- Shares the air of one supply line among the five digits of a training glove.
- It lies across the back of the wrist, about 60 mm wide, and is carried by its lines alone.
- Supply line: 7 mm outside, 4 mm bore, arriving from the little finger's side. A line of the same size leaves in the same axis toward the thumb.
- Four finger lines, 6.35 mm outside and 4 mm bore, leave side by side, square to that axis. Each swells to 6.85 mm where it is pushed over a fitting.
- Flow 8 L/min in all; −60 to +100 kPa, 150 at relief.
- Lines are fitted by hand, without clamps, and may be tugged.
- 20,000 a year.

The lines decide the layout: a straight tube with a barb at either end and four outlets along one side. The swollen finger lines need 6.85 mm each. At 8.5 mm pitch, 1.65 mm stays free between them. The body is then 34 mm long, or 46 mm over its barbs, and fits the wrist.

All six barbs are alike, 4.9 mm at the crest for a 4 mm bore. Collars behind them stop the lines and give fingers something to push against.

The main bore is 2.5 mm at its mouths. At 133 cm³/s the air enters at about 27 m/s, whose dynamic pressure is 0.4 kPa, so against 100 kPa the bore is wide enough.

Injection-moulded acetal makes it in one shot. Two drafted pins meet in the main bore, which narrows to 2 mm there, and four outlet pins shut off against them. The body is a 5.4 mm tube with 1 mm ribs, which stiffen it without thick walls.

The model, in build123d:

```python
"""Manifold."""

import math
from build123d import *

DRAFT = 0.6
BORE = 2.5
BARB_D, BARB_CREST, BARB_ROOT, BARB_LONG = 4.3, 4.9, 2.5, 6
MANIFOLD_D, MANIFOLD_LONG, RIB, FLANGE_D, FLANGE = 6, 34, 1, 6.6, 1.2
OUTLET_PITCH, OUTLET_LONG, OUTLET_D, OUTLET_BORE = 8.5, 6.5, 5, 2.2
LONG_POCKET, SHORT_POCKET = (3.5, 5.5, 17, 57), (3.5, 5.5, 18, 49)
FINGERS = {
    "index": (12.8, 25.7, 9, 7, 114, LONG_POCKET),
    "middle": (18, -0.5, 3, 7, 117, LONG_POCKET),
    "ring": (10.7, -19.3, -2.3, 7, 117, LONG_POCKET),
    "little": (0.6, -42.5, -29.5, 6, 100, SHORT_POCKET),
}
ACROSS = Rot(0, 0, 90)


def outline(corners):
    with BuildSketch(mode=Mode.PRIVATE) as flat:
        Polygon(*[corner[:2] for corner in corners], align=None)
        for x, y, radius in corners:
            if radius:
                fillet(flat.vertices().sort_by_distance((x, y, 0))[0], radius)
    face = flat.face()
    return face if face.normal_at().Z > 0 else -face


def turned(points):
    """A solid of revolution about X, from its line (x, radius); a third figure rounds that corner."""
    with BuildPart(mode=Mode.PRIVATE) as solid:
        revolve(outline([(*corner, 0)[:3] for corner in dict.fromkeys([(points[0][0], 0), *points, (points[-1][0], 0)])]), Axis.X)
    return solid.solid()


def barb(x, way=1):
    """The line of a barb that stands on a shoulder at x."""
    line = [(0, BARB_D / 2), (BARB_ROOT, BARB_D / 2), (BARB_ROOT + 0.1, BARB_CREST / 2), (BARB_ROOT + 0.4, BARB_CREST / 2), (BARB_LONG, BARB_D / 2)]
    return [(x + way * dx, r) for dx, r in line][::way]


def core_pin(mouth, tip, diameter=BORE):
    """A bore of that diameter at its mouth, with the draft of its pin."""
    return turned([(mouth, diameter / 2), (tip, diameter / 2 - abs(tip - mouth) * math.tan(math.radians(DRAFT)))])


OUTLETS = {finger: Pos(0, (1.5 - k) * OUTLET_PITCH) for k, finger in enumerate(FINGERS)}


def manifold_pins():
    end = MANIFOLD_LONG / 2 + BARB_LONG
    return [core_pin(way * end, 0).moved(ACROSS) for way in (1, -1)] + [core_pin(OUTLET_LONG + BARB_LONG, 0, OUTLET_BORE).moved(at) for at in OUTLETS.values()]


end, body, collar = MANIFOLD_LONG / 2, MANIFOLD_D / 2, FLANGE_D / 2
rings = [(-end, collar), (FLANGE - end, collar), (FLANGE - end, body - 0.3), (-0.5, body - 0.3), (-0.5, collar - 0.2)]
outlet = [(0, OUTLET_D / 2 - 0.1), (OUTLET_LONG - FLANGE, OUTLET_D / 2 - 0.1), (OUTLET_LONG - FLANGE, collar), (OUTLET_LONG, collar)] + barb(OUTLET_LONG)
with BuildPart() as manifold:
    add(turned(barb(-end, -1) + rings + [(-x, r) for x, r in rings[::-1]] + barb(end)).moved(ACROSS))
    Box(RIB, MANIFOLD_LONG - FLANGE, MANIFOLD_D + 0.3)
    Box(MANIFOLD_D + 0.3, MANIFOLD_LONG - FLANGE, RIB)
    with Locations(*OUTLETS.values()):
        add(turned(outlet))
    add(manifold_pins(), mode=Mode.SUBTRACT)

result = manifold.part
```
